- Lower half of a telescoping strut that carries the return spring of a prosthetic knee.
- Datum: axis of the lower eye, on the strut's centre line.
- The eye turns on a fixed 3 mm pin. The lug that holds the pin is round about it, 6 mm across, and has its face 0.4 mm to one side of the centre line; the pin reaches 3.8 mm to the other side.
- A screwed spring cup, M6 × 0.75 with a base 4.5 mm thick, adjusts along the post. Its underside must stop at 4.1 and at 8.1 mm.
- A 3 mm guide pin from the upper half slides inside the post; its end moves between 28.4 and 4.8 mm.
- The upper half itself comes down to 33.7 mm.
- Spring force up to 105 N; sweat.
- 500 a year.

The moving parts leave little freedom in length. The post ends at 33.4 mm, 0.3 mm short of the upper half at its lowest, and still holds 5 mm of the guide pin when the strut is longest. The 3.1 mm bore stops at 4.5 mm, 0.3 mm below the pin's deepest point.

It is turned from 303 stainless, against sweat. An 8 mm collar, with its top at 4.1 mm, is the cup's lower stop. The upper one has to go on after the cup, so it is a circlip in a groove at 12.6 mm: 8.1 mm plus the cup's 4.5 mm base. The M6 thread runs only between them, and the stem above is 5 mm, so the cup slides over it.

One flat, 0.25 mm off centre, clears the lug by 0.15 mm. The remaining tongue is 3.25 mm thick, and bears 105 / (3 × 3.25) = 11 MPa on the pin.

The model, in OpenSCAD:

```openscad
// Spring post.

$fn = 96;

DOWEL = 3;
SLIP = 0.03;
RUN = 0.05;
EDGE = 0.3;
TONGUE_D = 6;
TONGUE_FLAT = 0.25;
POST_THREAD = 6;
POST_RELIEF = 1.3;
POST_D = 5;
POST_L = 33.4;
POST_COLLAR_D = 8;
POST_COLLAR = [3.3, 4.1];  // the cup's lower stop; a circlip is its upper one
GUIDE_D = 3;
POST_FLOOR = 4.5;
CUP_BASE = 4.5;
CUP_TRAVEL = 4;
CLIP_GROOVE = [0.7, 4.8];
CLIP_Z = POST_COLLAR[1] + CUP_TRAVEL + CUP_BASE;
POST_THREAD_Z = [POST_COLLAR[1] + POST_RELIEF, CLIP_Z - 0.5];

eps = 0.01;


// Corners of a groove at z, in a half section that runs upward.
function groove(r, z, width, root) = [
    [r, z - width / 2], [root / 2, z - width / 2],
    [root / 2, z + width / 2], [r, z + width / 2]
];

// Cuts the flat on an end of the strut, from that level downward.
module tongue(start) {
    translate([0, 0, start])
        mirror([0, 0, 1])
            translate([-10, TONGUE_FLAT, 0])
                cube([20, 10, 10]);
}

// The eye across the tongue, reamed for the dowel.
module eye() {
    rotate([90, 0, 0])
        cylinder(d = DOWEL + SLIP, h = 20, center = true);
}

// The guide's bore, with a lead-in at its mouth and the drill's cone at its end.
module guide_hole() {
    d = GUIDE_D + 2 * RUN;
    rotate_extrude()
        polygon([
            [0, POST_FLOOR - 0.3 * d],
            [d / 2, POST_FLOOR],
            [d / 2, POST_L - EDGE],
            [d / 2 + EDGE + eps, POST_L + eps],
            [0, POST_L + eps]
        ]);
}

module post_section() {
    t = POST_THREAD / 2;
    r = POST_D / 2;
    end = TONGUE_D / 2;
    collar = POST_COLLAR_D / 2;
    low = POST_THREAD_Z[0];
    high = POST_THREAD_Z[1];
    steps = 24;
    polygon(concat(
        [for (k = [0 : steps]) let (a = -90 + 90 * k / steps) [end * cos(a), end * sin(a)]],
        [
            [end, POST_COLLAR[0]], [collar, POST_COLLAR[0]],
            [collar, POST_COLLAR[1]], [r, POST_COLLAR[1]],
            [r, low], [t, low], [t, high - t + r], [r, high]
        ],
        groove(r, CLIP_Z + CLIP_GROOVE[0] / 2, CLIP_GROOVE[0], CLIP_GROOVE[1]),
        [[r, POST_L - EDGE], [r - EDGE, POST_L], [0, POST_L]]
    ));
}

module post() {
    difference() {
        rotate_extrude() post_section();
        guide_hole();
        tongue(POST_COLLAR[0]);
        eye();
    }
}

post();
```
